- One of three folding legs of a desk lamp's stand; 600,000 a year.
- Datum: the pivot, a ball socket 5.86 mm across in the hub.
- The leg swings from straight down to 65.5° outward, through a hub slot 4.6 mm wide at its narrowest. Straight down, the hub reaches 5.5 mm below the pivot.
- Spread, it stops against a face parallel to the leg, 2.2 mm from its axis, between 2.4 and 4.8 mm from the pivot.
- A soft foot, 8 mm across with a bore of 5.7 mm, 15 mm deep, is pushed on and must grip by stretching. Its closed end is 2 mm thick with a 3 mm round at its edge.
- Spread, the leg puts the pivot 59.5 mm above the desk.
- Worst load: 6.4 N upward at the foot, 116 mm out from the stop.
- Indoors, handled daily.

The leg is a plain rod except at its pivot, so it is sawn from 6 mm free-cutting steel, turned at the ends and painted. The ball is 5.8 mm, just under the rod's size, so it can be turned from the same bar.

Behind the ball a 4.4 mm neck fits the slot and meets the stop. It runs to 7.8 mm from the pivot, past the hub's lower face, then widens on a cone to the full rod at 9.3 mm.

The worst bending is 6.4 N × 116 mm = 0.74 N·m. On the neck's 8.4 mm³ that is about 90 N/mm², low for this steel.

The rod is 0.3 mm over the foot's bore, and a 0.8 mm chamfer leads it in. A length of 135 mm from the pivot gives the height asked for.

The model, in FreeCAD:

```python
"""Leg."""

import FreeCAD as App
import Part
from FreeCAD import Vector

LEG_D = 6
LEG_L = 135
LEG_NECK_D, LEG_NECK_L, LEG_SHOULDER, LEG_CHAMFER = 4.4, 7.8, 9.3, 0.8
LEG_BALL_D = 5.8

r, neck = LEG_D / 2, LEG_NECK_D / 2
profile = Part.makePolygon([
    Vector(0, 0, 0),
    Vector(0, 0, -LEG_L),
    Vector(r - LEG_CHAMFER, 0, -LEG_L),
    Vector(r, 0, LEG_CHAMFER - LEG_L),
    Vector(r, 0, -LEG_SHOULDER),
    Vector(neck, 0, -LEG_NECK_L),
    Vector(neck, 0, 0),
    Vector(0, 0, 0),
])
leg = Part.Face(profile).revolve(Vector(0, 0, 0), Vector(0, 0, 1), 360)
leg = leg.fuse(Part.makeSphere(LEG_BALL_D / 2)).removeSplitter()

result = leg
Part.show(result)
```
